A toothed-belt idler turns on two ball bearings, 5 x 11 x 5 mm, held apart by a loose 8.7 mm sleeve, and this axle fixes their inner rings to a sliding tensioner. From the tensioner's boss the stack rises 18.7 mm; below the boss there is an M5 thread 6.65 mm deep. The belt pulls sideways with 150 N at half the stack's height. The inner rings are 6.9 mm across, the outer rings' end faces begin at 9.3 mm, and a carriage passes 24.3 mm above the boss. Dealers must be able to change the bearings with a spanner; 600 axles a year.

The pull of 150 N at 9.35 mm bends the axle with 1.4 N m where it enters the boss. A bare M5 thread root would see about 220 MPa there, which is close to what 303 stainless stands. So the axle works as a clamp. Tightened to 1 N m it would press rings and sleeve onto the boss with about 1000 N, and the lower ring's face, 5 to 6.9 mm across, would begin to open at 1.3 N m, which is too little. So it is tightened to 1.5 N m. That gives about 1500 N and keeps the face shut up to 2.0 N m, so the stack carries most of the bending. The pull of the clamp puts about 120 MPa on the thread root.

It is turned from bar. The shank is 4.99 mm, so that the bearings slide on by hand. Below the head it is 25 mm long: 18.7 for the stack and 6.3 in the thread, just short of the bottom.

The head is 8 mm across. It covers the inner ring but stays inside the outer one. It is 3 mm high, which leaves 2.6 mm under the carriage, and has a 7 mm hexagon for the spanner.

The part in CadQuery (millimetres):

```python
"""Idler axle. Slides through the inner rings and their spacer, and screws them down on the tensioner's boss.
z = 0 is the underside of the head; the boss lies at z = -18.7."""

import math

import cadquery as cq

BELT_W = 15
PULLEY_FLANGE_T = 1.2
PULLEY_PLAY = 1.3
IDLER_L = BELT_W + PULLEY_PLAY + 2 * PULLEY_FLANGE_T
IDLER_BEARING = (5, 11, 5, 6.9)  # 685: bore, outside, width, inner ring

AXLE_D = IDLER_BEARING[0] - 0.01
AXLE_L = IDLER_L + 6.3
AXLE_HEAD = 3
AXLE_HEAD_D = 8
AXLE_FLATS = 7
AXLE = [(4, -AXLE_L), (AXLE_D, 0.5 - AXLE_L), (AXLE_D, 0), (AXLE_HEAD_D, 0), (AXLE_HEAD_D, AXLE_HEAD - 0.5), (AXLE_FLATS, AXLE_HEAD)]

axle = (
    cq.Workplane("XZ")
    .polyline([(d / 2, z) for d, z in [(0, -AXLE_L), *AXLE, (0, AXLE_HEAD)]])
    .close()
    .revolve(360, (0, 0, 0), (0, 1, 0))
)

# everything outside the head's hexagon
spanner_flats = (
    cq.Workplane("XY")
    .circle(AXLE_HEAD_D)
    .polygon(6, AXLE_FLATS / math.cos(math.radians(30)))
    .extrude(AXLE_HEAD)
)

result = axle.cut(spanner_flats)
```
